Three of these cut the grass under a robotic mower, so thirty are needed a year, and spares come on top. Each swings freely on a fixed shoulder 6 mm across and 1.2 mm high, between a disc above and a 10 mm flange below; the pivot is 83 mm from the axis of a disc that turns at 3,000 rpm either way. The swath must be at least 200 mm. The nearest part of the surrounding skirt can come within 38.5 mm of the pivot, when a bump shifts it back and sideways at once. On a stone the blade must fold back, and it works in wet grass.

A reach of 29 mm puts the tips on a circle of about 224 mm. As the blade swings, its corners reach √(29² + 9²) = 30.4 mm from the pivot, which leaves about 8 mm to the skirt at its nearest.

The blade is a plain strip, 18 mm wide and 0.8 mm thick. On the 1.2 mm shoulder that leaves 0.4 mm of play, and the 6.4 mm hole leaves another 0.4, so it swings freely and folds back when it hits.

It weighs 3.6 g, and at 3,000 rpm it pulls with 0.0036 x 0.0935 x 314² = 33 N. Beside the hole some 7.9 mm² remain, so the stress is about 4 N/mm². Wear and rust decide the steel, not strength: 420 stainless can be hardened, here to 50 HRC.

It is cut by laser, hardened and then ground. Both long edges get a 20 degree bevel down to a land of 0.1 mm, because the disc may turn either way.

The model, in build123d:

```python
"""Blade. Pivots about the origin; both long edges are ground, so that it cuts either way round"""

import math
from build123d import *

BLADE_REACH, BLADE_HEEL, BLADE_W, BLADE_T, BLADE_HOLE, BLADE_BEVEL, BLADE_LAND = 29, 9, 18, 0.8, 6.4, 20, 0.1

run = (BLADE_T - BLADE_LAND) / math.tan(math.radians(BLADE_BEVEL))
with BuildPart() as blade:
    with BuildSketch(Plane.YZ.offset(-BLADE_HEEL)):
        half = [(BLADE_W / 2, 0), (BLADE_W / 2, BLADE_LAND), (BLADE_W / 2 - run, BLADE_T)]
        Polygon(*half, *[(-y, z) for y, z in reversed(half)], align=None)
    extrude(amount=BLADE_HEEL + BLADE_REACH)
    Hole(BLADE_HOLE / 2)

result = blade.part
```
